- Sits under the hand knob that clamps a turning foot plate in a leg exerciser. If the plate slips, the knob must not be unscrewed by it.
- Two 6 mm studs, 19 mm apart, turn with the foot plate. They stand 7 mm (clamp stud) and 4 mm (stop stud) out of a fixed steel sheet.
- The stop stud moves in a curved slot 6.4 mm wide, 30° each way.
- Knob: M6, on the clamp stud, 14 mm hub 1 mm high, 30 mm grip.
- Tightened by hand to about 1 N m.
- Wiped with disinfectant; 800 needed a year.

A round washer would let the sheet's friction and the plate's turning work on the knob. This one has a hole for each stud, so washer, knob and plate all turn together, and any slip happens against the fixed sheet.

It is a plain link, 14 mm wide to match the knob's hub and 33 mm long, with 6.2 mm holes 19 mm apart. That leaves 3.9 mm of metal beside each hole, and the link spans the 6.4 mm slot.

At 1.5 mm it leaves the stop stud standing 2.5 mm proud, so it can't ride off. A knob tightened to 1 N m clamps with about 1 / (0.2 × 0.006) = 830 N. Its friction can turn the washer with some 0.6 N m, which is about 32 N at the stop stud, or 4 MPa on the hole's edge.

Stainless steel needs no coating that the clamp would rub off. It is laser cut flat and deburred on both faces, so that its edges don't score the sheet it slips on or scratch the hand at the knob.

CAD program (CadQuery, mm):

```python
"""Sole washer. Keyed on both studs, so that a foot plate that slips takes washer and knob with it and doesn't undo the clamp."""

import cadquery as cq

TURN_STOP_R = 19
SPACER_BORE = 6.2
LINK_W, LINK_T = 14, 1.5


washer = (
    cq.Workplane("XY")
    .center(0, -TURN_STOP_R / 2)
    .slot2D(TURN_STOP_R + LINK_W, LINK_W, 90)
    .pushPoints([(0, TURN_STOP_R / 2), (0, -TURN_STOP_R / 2)])
    .circle(SPACER_BORE / 2)
    .extrude(LINK_T)
)

result = washer
```
